An upright beside a filling point holds a funnel's arm and a small air cylinder that pushes a bucket's gate open. Its origin is the middle of its lower edge, with x across and z up. It stands on a foot plate 60 mm wide, with M5 screws from below at x ±11 and 6 mm dowels at x ±23, all 6 mm behind the front face. The arm is held by M5 screws from behind at x ±14, z 239. The cylinder screws in at x 18, z 300, square to the face, by an M8 × 1 nose 12 mm long. It can push back with up to 47 N. Plan for 40 a year.

Position matters more than strength, because funnel and cylinder must both line up with the bucket. One milled plate of 6061 holds them in a fixed relation.

I make it 12 mm thick, the length of the cylinder's nose. The 6 mm dowels then keep 3 mm of metal on each side in the lower edge. The plate is 60 mm wide like its foot, and 314 mm high.

The cylinder's push gives 47 × 300 = 14,100 N mm at the foot. The section modulus is 60 × 12² / 6 = 1,440 mm³, so the stress is about 10 MPa. The top gives way by about 0.7 mm, which a gate pusher can bear. The upper corner away from the cylinder is cut off at a slant, above the arm's screws.

The model, in CadQuery:

```python
"""Funnel upright."""

import cadquery as cq


def grid(xs, ys):
    return [(x, y) for x in xs for y in ys]


def both(size):
    return (-size, size)


PITCH = {3: 0.5, 4: 0.7, 5: 0.8, 6: 1, 8: 1.25}
CORE = {3: 2.5, 4: 3.3, 5: 4.2, 6: 5, 8: 6.8}
CLEAR = {3: 3.4, 4: 4.5, 5: 5.5, 6: 6.6, 8: 9}
LEAD_IN = 0.5
SLIP = {3: 3.02, 4: 4.02, 6: 6.02}
PROFILE = 40
DECK_RAIL_Z = 640
DECK_UNDER = DECK_RAIL_Z + PROFILE / 2
DECK_T = 15
DECK_Z = DECK_UNDER + DECK_T
PLATE_T = 12
FOOT_UPRIGHT = grid(both(11), [0])
UPRIGHT_DOWELS = grid(both(23), [0])
UPRIGHT_W, UPRIGHT_Z = 60, DECK_Z + PLATE_T
ARM_SCREW_Y = both(14)
FILL_STAND = (-18, -88)
FUNNEL_Z = 932
PUSHER_Z = 987


def upright(top, shoulder):
    """A plate on a stand foot; y is the height above the floor, z = 0 the face toward the work."""
    w = UPRIGHT_W / 2
    return (
        cq.Workplane("XY")
        .polyline([(-w, UPRIGHT_Z), (w, UPRIGHT_Z), (w, top), (shoulder - w, top), (-w, top - 2 * shoulder)])
        .close()
        .extrude(PLATE_T)
        # Blind tapped holes; the drill goes three pitches deeper.
        .faces("<Y")
        .workplane(origin=(0, UPRIGHT_Z, PLATE_T / 2))
        .pushPoints(FOOT_UPRIGHT)
        .cboreHole(CORE[5], 5, 13, depth=13 + 3 * PITCH[5])
        # Bores with a lead-in.
        .faces("<Y")
        .workplane(origin=(0, UPRIGHT_Z, PLATE_T / 2))
        .pushPoints(UPRIGHT_DOWELS)
        .cskHole(SLIP[6], SLIP[6] + 2 * LEAD_IN, 90, depth=10)
    )


result = (
    upright(PUSHER_Z + 14, shoulder=30)
    .faces(">Z")
    .workplane(origin=(0, 0, PLATE_T))
    .pushPoints(grid(ARM_SCREW_Y, [FUNNEL_Z - PLATE_T / 2]))
    .hole(CLEAR[5])
    .faces(">Z")
    .workplane(origin=(0, 0, PLATE_T))
    .pushPoints([(-FILL_STAND[0], PUSHER_Z)])
    .hole(8)
)
```
